A conveyor bearing's plastic bracket is bolted to its frame by M10 bolts at 25 Nm, about 12.5 kN each, and this piece must carry that clamp past the plastic, which would creep. Measured from the mounting face, it runs through the full 12.3 mm of the plate, flush at both ends, with the frame under one end and a steel washer on the other; the plastic is moulded round it and pushes it sideways with up to 9.9 kN. It is hosed down daily, must never work out of the plate, and is put on a mould pin by hand, 60,000 times a year.

Daily water and a high clamp load point to stainless 304, turned and parted from cold-drawn tube. The bore is 10.7 mm, which gives an M10 bolt 0.7 mm of clearance. With 13.5 mm outside, the wall has 53 mm² and carries 12.5 kN at 235 MPa. The 0.3 mm chamfers in the bore cut the ends to 43 mm², or about 290 MPa. Annealed tube would yield at that, so the tube's cold-drawn strength is needed.

Sideways, 9.9 kN over 13.5 × 12.3 mm presses on the plastic with 60 MPa, about half the short-term strength of the bracket's PBT with 30% glass.

A band 14 mm across and 4 mm wide is left round the middle, and the plastic closes over both its sides, so the sleeve can't slide out. The band is central and both ends are chamfered alike, so the operator can load the sleeve either way up.

CAD program (FreeCAD, mm):

```python
"""Sleeve."""

import FreeCAD as App
import Part
from FreeCAD import Vector

PLATE_T = 12.3
SLEEVE_D, SLEEVE_BORE, SLEEVE_CHAMFER = 13.5, 10.7, 0.3
BAND_D, BAND_W, BAND_RAMP = 14, 4, 0.3  # a band of the tube is left round its middle, and keys it in the plastic


def sleeve_body():
    """A sleeve before it is bored: the room that it takes in the housing."""
    band = (PLATE_T - BAND_W) / 2
    profile = Part.makePolygon([
        Vector(0, 0, 0),
        Vector(SLEEVE_D / 2, 0, 0),
        Vector(SLEEVE_D / 2, 0, band - BAND_RAMP),
        Vector(BAND_D / 2, 0, band),
        Vector(BAND_D / 2, 0, PLATE_T / 2),
        Vector(0, 0, PLATE_T / 2),
        Vector(0, 0, 0),
    ])
    half = Part.Face(profile).revolve(Vector(0, 0, 0), Vector(0, 0, 1), 360)
    return half.fuse(half.mirror(Vector(0, 0, PLATE_T / 2), Vector(0, 0, 1)))


sleeve = sleeve_body().cut(Part.makeCylinder(SLEEVE_BORE / 2, PLATE_T))
bore_edges = [e for e in sleeve.Edges
              if isinstance(e.Curve, Part.Circle) and abs(e.Curve.Radius - SLEEVE_BORE / 2) < 1e-4]
sleeve = sleeve.makeChamfer(SLEEVE_CHAMFER, bore_edges)

result = sleeve
Part.show(result)
```
